A walking tin robot has two hollow feet, each an upside-down tray that needs a bottom. Please design that bottom so that one part suits both the left foot and its mirror image.

The tray's open rim is 40.6 long and 15.2 wide (mm), with 0.22 walls. Four tabs, 2.8 wide and 0.22 thick, stand on its long edges. They are centred 9.6 and 32.6 from the toe end, opposite each other in pairs, and will be folded inward under your part.

At the low point of each step the front edge touches the table and lifts that side of the robot, with up to 1.2 N on it. The surface is a smooth indoor table. The ends of the foot are in plain view. We need 60,000 a year.

One part can serve both feet because the tabs stand in opposite pairs: the sole is symmetrical about its long middle line. It is a strip of 0.22 tinplate, 15.2 wide like the tray, notched, folded and parted in one die.

Each end is turned up into a lip 1.7 high. The lips stand 0.25 clear of the tray at each end, and cover its cut edge where it shows. The front fold also puts a rounded bend on the table instead of a sheared edge, and stiffens the strip where the 1.2 N acts. The lips' upper corners are rounded to 1.1.

Four notches, 3.2 long and 0.44 deep, let the 2.8 tabs pass down inside the strip's width before they are folded. They also locate the sole along the tray: the tabs have 0.2 of play either way in them, less than the 0.25 at the lips.

The model, in build123d:

```python
"""Sole. The origin is in the middle of its underside, with the toe toward -y.
TOE, HEEL and FOOT_TABS count from a point 4.6 behind the tray's toe end."""

import math
from build123d import *

TIN = 0.22  # tinplate of all covers
TIN_BEND = 0.25  # inside radius of its folds
SLOT_L = 3.2
LIP_H = 1.7
LIP_R = 1.1
FOOT_W = 15.2
TOE = 4.6
HEEL = 36
FOOT_TABS = (5, 28)


def polar(centre, distance, degrees):
    return (centre[0] + distance * math.cos(math.radians(degrees)), centre[1] + distance * math.sin(math.radians(degrees)))


def ribbon(moves, thick, start=(0, 0), heading=0):
    """The edge view of a bent strip. moves: lengths and (angle, radius) along its middle."""
    sides, point = ([], []), start
    for move in moves:
        if isinstance(move, tuple):
            angle, radius = move
            hand = math.copysign(90, angle)
            centre = polar(point, radius, heading + hand)
            steps = [(polar(centre, radius, heading - hand + angle * k / 2), heading + angle * k / 2) for k in range(3)]
        else:
            steps = [(point, heading), (polar(point, move, heading), heading)]
        for edges, across in zip(sides, (90, -90)):
            spots = [polar(p, thick / 2, h + across) for p, h in steps]
            edges.append(Edge.make_three_point_arc(*spots) if len(spots) == 3 else Edge.make_line(*spots))
        point, heading = steps[-1]
    ends = [Edge.make_line(sides[0][k] @ at, sides[1][k] @ at) for k, at in ((0, 0), (-1, 1))]
    return Face(Wire(sides[0] + sides[1] + ends))


def lipped(length, width):
    """A strip along y, underside on z = 0, with a round-ended lip turned up at each end; length is between the lips."""
    bend, lip = TIN_BEND + TIN / 2, LIP_H - TIN_BEND - TIN
    with BuildPart() as strip:
        profile = ribbon([lip, (90, bend), length - 2 * TIN_BEND, (90, bend), lip], TIN, (-(length + TIN) / 2, LIP_H), -90)
        extrude(Plane.YZ * profile, amount=width / 2, both=True)
        fillet(strip.edges().filter_by(Axis.Y).group_by(Axis.Z)[-1], LIP_R)
    return strip.part


SOLE_L = TOE + HEEL + 2 * TIN_BEND
SOLE_NOTCHES = [(s * FOOT_W / 2, x - (HEEL - TOE) / 2) for s in (-1, 1) for x in FOOT_TABS]

with BuildPart() as sole:
    add(lipped(SOLE_L, FOOT_W))
    with BuildSketch():
        with Locations(*SOLE_NOTCHES):
            RectangleRounded(4 * TIN, SLOT_L, 0.15)
    extrude(amount=TIN, mode=Mode.SUBTRACT)

result = sole.part
```
